- Joins the bending head of a bench bender to the post below it.
- Datum: the lever's pivot axis, with x running back towards the post.
- Below: a 55 mm square steel post centred at x = 82, joined for good.
- Above: the head stands on 20 mm round spacers, held by three M10 fasteners at (69.6, ±50.5) and (135, 0). Their nuts and washers are tightened from below.
- Two holes in the head, at (51.0, ±69.2), take a bolt whose nut is reached from below. Keep a radius of 14 mm clear round each for the spanner.
- Load: 444 N m of twist about the middle of the three fasteners, which puts up to 3.2 kN sideways on one fastener.
- Oily indoor workshop; 3,000 a year.

The plate only has to tie three fasteners to a post, so a flat piece of 5 mm S235 is enough. If a joint slips, 3.2 kN on a 10 mm bolt bears on the hole at 3,200 / (10 x 5) = 64 MPa.

It is laser-cut, tumbled, welded to the post and powder-coated. The outline follows the fasteners: 140 mm across near the front pair, narrowing to 48 mm behind the rear one. That leaves 10.5 mm of steel behind the rear hole.

The two spanner spaces cut into the front edges as arcs of 14 mm radius. About 6.8 mm of steel remains between each arc and the nearest fastener hole. The holes are 11 mm for M10, and the outer corners are rounded to 2 mm.

The model, in FreeCAD:

```python
"""Top plate."""

import math

import FreeCAD as App
import Part
from FreeCAD import Vector

PLATE_T = 5
CORNER_R = 2
TOP_CORNERS = [(43, 54), (75, 70), (151, 24)]  # one half of the top plate
NUT_ROOM = 14  # radius cut out of it for the stop's nut and spanner, under the ring's two end holes
RING_D = 196
RING_BORE = 148
RING_HOLES = 17
RING_STEP = 15.8
SCREW_ANGLE = 36
M10_HOLE = 11
BOLT_X = 135
RING_R = (RING_D + RING_BORE) / 4
RING_ANGLES = [180 + (i - RING_HOLES // 2) * RING_STEP for i in range(RING_HOLES)]


def polar(r, angle):
    return Vector(r * math.cos(math.radians(angle)), r * math.sin(math.radians(angle)), 0)


SCREWS = [polar(RING_R, SCREW_ANGLE), polar(RING_R, -SCREW_ANGLE)]
MOUNTS = [*SCREWS, Vector(BOLT_X, 0, 0)]

corners = [Vector(x, -y, 0) for x, y in TOP_CORNERS] + [Vector(x, y, 0) for x, y in TOP_CORNERS[::-1]]
outline = Part.makePolygon(corners + corners[:1])
plate = Part.Face(outline).extrude(Vector(0, 0, PLATE_T))

for end in (0, -1):
    plate = plate.cut(Part.makeCylinder(NUT_ROOM, PLATE_T, polar(RING_R, RING_ANGLES[end])))

upright_edges = [e for e in plate.Edges if e.BoundBox.ZLength > PLATE_T / 2]
plate = plate.makeFillet(CORNER_R, upright_edges)

for mount in MOUNTS:
    plate = plate.cut(Part.makeCylinder(M10_HOLE / 2, PLATE_T, mount))

result = plate
Part.show(result)
```
